- Cushions a drone's liquid tank where its shoulders rest on two rails.
- Above: a flat plastic tank shoulder. Below: a flat, anodised rail top, 22 mm wide. The gap between them is 4 mm.
- Along the rail, the tightest place has 60 mm free between a guide and a leg mount.
- Load: tank and liquid weigh 320 N, and up to 2.5 times that in a full-thrust climb, shared by four pads and by two hard plastic guides, one on each rail, whose tops lie level with the pads.
- The tank is lifted out often, and the pad must stay behind on the rail.
- Spilt farm chemicals, water, sun, −15 to 45 °C.
- 1,000 a year.

At worst the guides bear nothing, and each pad carries 320 × 2.5 / 4 = 200 N. On 50 × 20 mm that is 0.2 MPa, which solid rubber takes with little squash, so the tank keeps its height. EPDM stands sun, water, cold and water-based spray. Oils and the solvents in some farm concentrates swell it, so such a spill must be wiped off at once, and a swollen pad replaced.

Flat sheet, 4 mm thick to fill the gap, is cut on a steel-rule die, which costs little to make for a shape this plain. The pad stops 1 mm inside each edge of the rail, so the tank's shoulder can't catch its side on the way in. Its length leaves 10 mm free in the tightest place. Corners are rounded by 2 mm, since square ones are where a glued pad starts to peel. It is glued to the rail only.

CAD program (FreeCAD, mm):

```python
"""Tank pad."""

import FreeCAD as App
import Part
from FreeCAD import Vector

RAIL_H = 44
DECK_IN = RAIL_H / 2
SEAT_Z = 26
TANK_PAD = (50, 20, SEAT_Z - DECK_IN)


def oblong(w, h, d, r):
    """A block centred on the origin in x and y, its upright edges rounded by r."""
    block = Part.makeBox(w, h, d, Vector(-w / 2, -h / 2, 0))
    upright = [e for e in block.Edges if abs(e.tangentAt(e.FirstParameter).z) > 0.9]
    return block.makeFillet(r, upright)


result = oblong(*TANK_PAD, 2)
Part.show(result)
```
